A robot's upper arm is a channel of 4.76 mm steel sheet, open downward, 184 mm deep and 240.5 mm wide inside. It still lacks its underside. Please close it.

Take the face of the root flange as datum. The underside runs from there to the block that holds the elbow drive, whose near face is 930 mm out. It should end flush with the channel's lower edges.

At full reach the arm carries 4.1 kN m of bending at the root, with the underside in compression. With the forearm turned sideways, the bending is less, but 1.6 kN m of twist is added. Droop and twist at the arm's end matter more than strength. A stop block for the forearm is welded beneath, 831 to 882 mm out, and takes a sideways blow of about 20 kN, 24 mm below the underside.

An open channel twists easily; closing it makes a box. The twist then gives only 1.6 kN m / (2 × 245 × 180 mm²) = 18 N/mm of shear flow, about 2 MPa in this plate.

So the part is a plain rectangle, 240.5 by 930 mm, laser cut from S235. It fits between the channel's sides and butts against root flange and elbow block, and it is welded along all four edges. It has no holes, since the stop is welded on.

The thickness is 7.94 mm rather than the channel's 4.76. That raises the box's second moment of area from about 23 to 28 million mm⁴, a fifth more stiffness against droop for about 6 kg. The arm's bending does not ask for it: at the root, 4.1 kN m × 78 mm / 28 million mm⁴ is 11 MPa. The stop does. Its blow acts 28 mm from the middle of the plate's thickness and so tips the block with 20 kN × 28 mm = 0.56 kN m, half of which bends the plate on either side. Over a strip some 150 mm long that gives 0.28 kN m × 6 / (150 × 7.94² mm³) = 178 MPa, with more at the block's corners, where S235 may yield a little. A plate of 4.76 mm would see 494 MPa, twice its yield strength.

The part in build123d (millimetres):

```python
"""Upper arm floor. The origin is on the elbow's axis, level with the underside; the root flange's face is at y = -1048, and z is up."""

from build123d import *

MIDDLE = [(0, 0)]
T5 = 4.76
T8 = 7.94
FACED25 = 25
FACED22 = 22
UPPER_ARM = 1300
CARRIAGE_Y = 205
UPPER_W = 250
UPPER_TIP = 118
UPPER_ROOT = CARRIAGE_Y + FACED25 + FACED22 - UPPER_ARM
UPPER_INSIDE = UPPER_W - 2 * T5


def block(w, d, z0, z1, at=MIDDLE, face=Location(), mode=Mode.ADD):
    with Locations(*[face * Pos(x, y, (z0 + z1) / 2) for x, y in at]):
        Box(w, d, abs(z1 - z0), mode=mode)


with BuildPart() as p:
    block(UPPER_INSIDE, -UPPER_TIP - UPPER_ROOT, 0, T8, [(0, (UPPER_ROOT - UPPER_TIP) / 2)])

result = p.part
```
